Close the underside of a robot's three-lobed foot. Datum: a floor point, x aft, millimetres. The covers above end at z 31. Their outline is centred at x −5 and reaches 307 at the lobes (straight aft and 120° to each side) and 180 between. A steel base plate, 6 inside that outline, has its underside at z 18. It has nine M4 threads, 30 inside the outline: 19° either side of each lobe's axis, and mid-flank.

Castors sweep 88 mm circles at (−151, ±194) and (232, 0). Drive wheels, 140 × 42, at (−15, ±125), move 13 up and down. Two M6 dock studs pass at (175, ±62). A contact strip 10 high is stuck round the rim without a break; its lead enters at z 23, 6° to the robot's left of straight ahead, where the plate's edge has a 9 mm slot for it. Keep 12 clear of the floor. A hard push can heel the robot onto this edge. 100 a year.

A shallow tray does the whole job: a floor bolted up against the base plate and a wall that carries the contact strip. I form it from 3 mm ABS sheet over a male tool, because at 100 a year a moulding tool this wide isn't worth making. The floor lies at z 15 to 18, which leaves 15 mm below it.

The wall rises to z 30, just short of the covers. Its lower edge is rounded by 5 mm, so 10.3 mm of plain face is left for the strip. The top stands 0.5 mm proud of the covers, and the wall leans in slightly so that the tray comes off its tool.

The castors get 92 mm holes. The wheel openings are 134 × 50 mm, because a dropped wheel cuts the floor in a longer chord. When the robot heels over, the steel plate backs the sheet almost to its edge; whether the corner survives needs a test.

CAD program (CadQuery, mm):

```python
"""Rim pan."""

import math
import cadquery as cq

AXLE_X = -15
TRACK = 250
WALL = 3
DRAFT = math.tan(math.radians(2))  # the wall leans by 1.5 times this slope, about 3 degrees
RIM_Z0, RIM_Z1, RIM_R, RIM_PROUD = 15, 30, 5, 0.5
BUMPER_LEAD_Z = 23
BUMPER_LEAD_TURN = 186
BUMPER_LEAD_D = 3.4
FOOT_X = -5
FOOT = (307, 180)  # radius at a lobe, radius between lobes
LOBE_SHAPE = (1, 0.96, 0.83, 0.58, 0.3, 0.09, 0.02, 0.002, 0)  # share of the lobe at each 7.5 degrees from its axis
CLEAR = {4: 4.5, 6: 6.6}
PAN_SCREW_INSET = 30
PAN_SCREW_TURNS = (-19, 19, 60)
CASTORS = [(-151, -194), (-151, 194), (232, 0)]  # swivel axis
CASTOR_WELL_D = 92
WHEEL_WELL = (134, 50)
CONTACTS = [(175, -62), (175, 62)]
SIDES = (-1, 1)  # left, right


def sin(degrees):
    return math.sin(math.radians(degrees))


def cos(degrees):
    return math.cos(math.radians(degrees))


def from_foot(radius, degrees):
    return FOOT_X + radius * cos(degrees), radius * sin(degrees)


def foot_ring(lobe, flank):
    shares = (LOBE_SHAPE + LOBE_SHAPE[-2:0:-1]) * 3
    ring = [cq.Vector(*from_foot(flank + (lobe - flank) * share, 7.5 * k)) for k, share in enumerate(shares)]
    return ring[8:] + ring[:8]


def foot_points(inset):
    """The foot's outline at its sole, from the flank at 60 degrees on, every 7.5 degrees."""
    ring = foot_ring(*FOOT)
    return [p + cq.Vector(0, 0, 1).cross(ring[(k + 1) % len(ring)] - ring[k - 1]).normalized() * inset
            for k, p in enumerate(ring)]


def foot_outline(inset, z=0):
    points = foot_points(inset)
    return cq.Workplane("XY", origin=(0, 0, z)).spline(
        points, periodic=True, parameters=[float(k) for k in range(len(points) + 1)], makeWire=True)


def foot_radius(inset, turn):
    """How far that outline lies from the foot's centre in that direction."""
    ray = cq.Edge.makeLine(cq.Vector(FOOT_X, 0, 0), cq.Vector(*from_foot(400, turn)))
    return ray.intersect(foot_outline(inset).extrude(1, both=True).val()).Edges()[0].Length()


def rim_outline(inset, z):
    return foot_outline(inset - RIM_PROUD + (RIM_Z1 - z) * 1.5 * DRAFT, z)


def pan_body(inset=0.0, top=RIM_Z1):
    body = cq.Solid.makeLoft([rim_outline(inset, z).val() for z in (RIM_Z0 + inset, top)])
    return cq.Workplane(obj=body).edges("<Z").fillet(RIM_R - inset)


def discs(d, points):
    """Cutters that reach 5 to both sides of the sole."""
    return cq.Workplane("XY", origin=(0, 0, RIM_Z0)).pushPoints(points).circle(d / 2).extrude(5, both=True)


PAN_SCREWS = [from_foot(radius, turn + third)
              for turn, radius in [(turn, foot_radius(PAN_SCREW_INSET, turn)) for turn in PAN_SCREW_TURNS]
              for third in (0, 120, 240)]
WHEEL_WELLS = [(AXLE_X, side * TRACK / 2) for side in SIDES]
BUMPER_LEAD = cq.Plane(
    origin=(*from_foot(FOOT[1], BUMPER_LEAD_TURN), BUMPER_LEAD_Z),
    xDir=(-sin(BUMPER_LEAD_TURN), cos(BUMPER_LEAD_TURN), 0),
    normal=(cos(BUMPER_LEAD_TURN), sin(BUMPER_LEAD_TURN), 0))

wheel_wells = (
    cq.Workplane("XY", origin=(0, 0, RIM_Z0))
    .pushPoints(WHEEL_WELLS)
    .rect(*WHEEL_WELL)
    .extrude(5, both=True)
    .edges("|Z")
    .fillet(10)
)
bumper_lead = cq.Workplane(BUMPER_LEAD).circle(BUMPER_LEAD_D / 2).extrude(15, both=True)

result = (
    pan_body()
    .cut(pan_body(WALL, RIM_Z1 + 2))
    .cut(discs(CASTOR_WELL_D, CASTORS))
    .cut(wheel_wells)
    .cut(discs(CLEAR[4], PAN_SCREWS))
    .cut(discs(CLEAR[6], CONTACTS))
    .cut(bumper_lead)
)
```
